Carries welding current from a transformer's lug to the fixed arm of a spot welding gun. Both contact faces lie in one plane. Positions are across from the lug's centreline and down from the transformer's underside.

- Lug: 40 mm wide, 0 to 55 mm down, can be tapped.
- Arm's pad: bare bronze, 36 to 114 mm across and 158 to 214 down, can be tapped.
- Current: 10 kA for 0.25 s every 2.5 s. Lug and arm are water-cooled; this part isn't.
- The gun's frame is not live. It has a side plate 30 mm in front of the contact plane, and a block from 122 mm across. Keep at least 8 mm of air to both and to the transformer, screw heads included.
- 1,000 a year.

With both faces in one plane, the bar can stay flat: an L cut by laser from 10 mm copper, drilled, tumbled and left bare so that it makes contact.

The upright is 40 mm wide at its narrowest, so 400 mm². The effective current is 10 kA × √0.1 = 3.2 kA. Over 120 mm between the contacts the bar has 5.2 µΩ and makes about 52 W. That flows out through the cooled ends, and the middle runs only some 5 K warmer.

Two M8 screws hold it to the lug. The foot is 50 mm high and has four, which press it on the pad over some 3,200 mm².

It starts 8 mm below the transformer and ends 16 short of the block. With 8 mm heads on 10 mm of copper, 12 mm of air is left to the side plate.

CAD program (FreeCAD, mm):

```python
"""Bus bar. x runs across and y up: the lug's centreline is at x = 282, the transformer's underside at y = -110. The contact face is at z = 10, the screws' heads bear on z = 0."""

import math
import FreeCAD as App
import Part
from FreeCAD import Vector

CLEARANCE = {3: 3.4, 4: 4.5, 5: 5.5, 6: 6.6, 8: 9, 10: 11, 12: 13.5, 16: 17.5, 20: 22}


def grid(us, vs):
    return [(u, v) for u in us for v in vs]


BUS_BAR, BUS_BAR_THICK = [(262, -118, 4), (302, -118, 4), (302, -270, 8), (388, -270, 4), (388, -320, 4), (262, -320, 10), (262, -200, 20), (254, -180, 20), (254, -140, 20)], 10
BUS_TOP_BOLTS = [(282, -132), (282, -152)]
BUS_FOOT_BOLTS = grid((340, 372), (-282, -307))


def outline(corners):
    """A face with corners (x, y, r), each rounded by r."""
    points, turns = [Vector(x, y, 0) for x, y, r in corners], []
    for k, p in enumerate(points):
        r = corners[k][2]
        a = (points[k - 1] - p).normalize()
        b = (points[(k + 1) % len(points)] - p).normalize()
        half = a.getAngle(b) / 2
        leg = r / math.tan(half)
        middle = p + (a + b).normalize() * (r / math.sin(half) - r)
        turns.append((p + a * leg, middle, p + b * leg))
    edges = []
    for turn, after in zip(turns, turns[1:] + turns[:1]):
        edges.append(Part.Arc(*turn).toShape())
        edges.append(Part.LineSegment(turn[2], after[0]).toShape())
    return Part.Face(Part.Wire(edges))


plate = outline(BUS_BAR).extrude(Vector(0, 0, BUS_BAR_THICK))
holes = [Part.makeCylinder(CLEARANCE[8] / 2, BUS_BAR_THICK, Vector(x, y, 0)) for x, y in BUS_TOP_BOLTS + BUS_FOOT_BOLTS]

result = plate.cut(holes)
Part.show(result)
```
